Each roller of a peristaltic pump runs on a fixed pin between two plates. From the middle of the pin outward:

- The plates' inner faces are at 9.25 mm to each side. The plates are 3 mm thick and have reamed 4.00 mm holes, in which the pin must hold without screws.
- The roller is 17.5 mm long. In each end, flush, sits a ball bearing 5 × 11 × 5, whose inner ring stands still under the load and should slide on by hand.
- The roller must never touch the plates, and may float lengthwise by about 0.2 mm.
- The tube loads the roller with up to 120 N.

Liquid from a split tube can reach the pin. Three per pump make 6,000 a year.

One stepped pin can hold the plates apart and locate the roller, without loose spacers. I turn it from 303 bar, 24.5 mm long, so that it ends flush with the plates.

The ends are 4.03 mm for a press fit and chamfered by 0.3 mm to enter. Between the plates the pin is 4.995 mm, on which the bearings slide; its shoulders set the plates 18.5 mm apart. A collar in the middle, 6.5 mm across and 7.3 mm long, stands between the two inner rings, which are 7.5 mm apart. That leaves the 0.2 mm of float and keeps the roller about 0.5 mm from each plate.

The pin is weakest where it enters a plate. Each bearing passes 60 N, 3 mm away from that point: 60 × 3 / (π × 4³ / 32) = 29 MPa, which is little for this steel.

CAD program (FreeCAD, mm):

```python
"""Roller pin."""

import FreeCAD as App
import Part
from FreeCAD import Vector

PLAY = 0.2
SEAM = 24
ROLLER_L = 17.5
PLATE_T = 3
PIN_D = 4
LEAD_IN = 0.3
PRESS = 0.03
G5 = 0.005
ROLLER_Z = SEAM + 0.5
PLATES = (SEAM - PLATE_T, ROLLER_Z + ROLLER_L + 0.5)
PIN_L = PLATES[1] + PLATE_T - PLATES[0]
SMALL_BEARING = (5, 11, 5)
PIN_COLLAR = (6.5, ROLLER_L - 2 * SMALL_BEARING[2] - PLAY)  # the roller floats on it


def centred_cylinder(radius, length):
    return Part.makeCylinder(radius, length, Vector(0, 0, -length / 2))


pin = centred_cylinder((PIN_D + PRESS) / 2, PIN_L)
pin = pin.makeChamfer(LEAD_IN, [e for e in pin.Edges if isinstance(e.Curve, Part.Circle)])
seats = centred_cylinder((SMALL_BEARING[0] - G5) / 2, PIN_L - 2 * PLATE_T)
collar = centred_cylinder(PIN_COLLAR[0] / 2, PIN_COLLAR[1])

result = pin.fuse(seats).fuse(collar).removeSplitter()
Part.show(result)
```
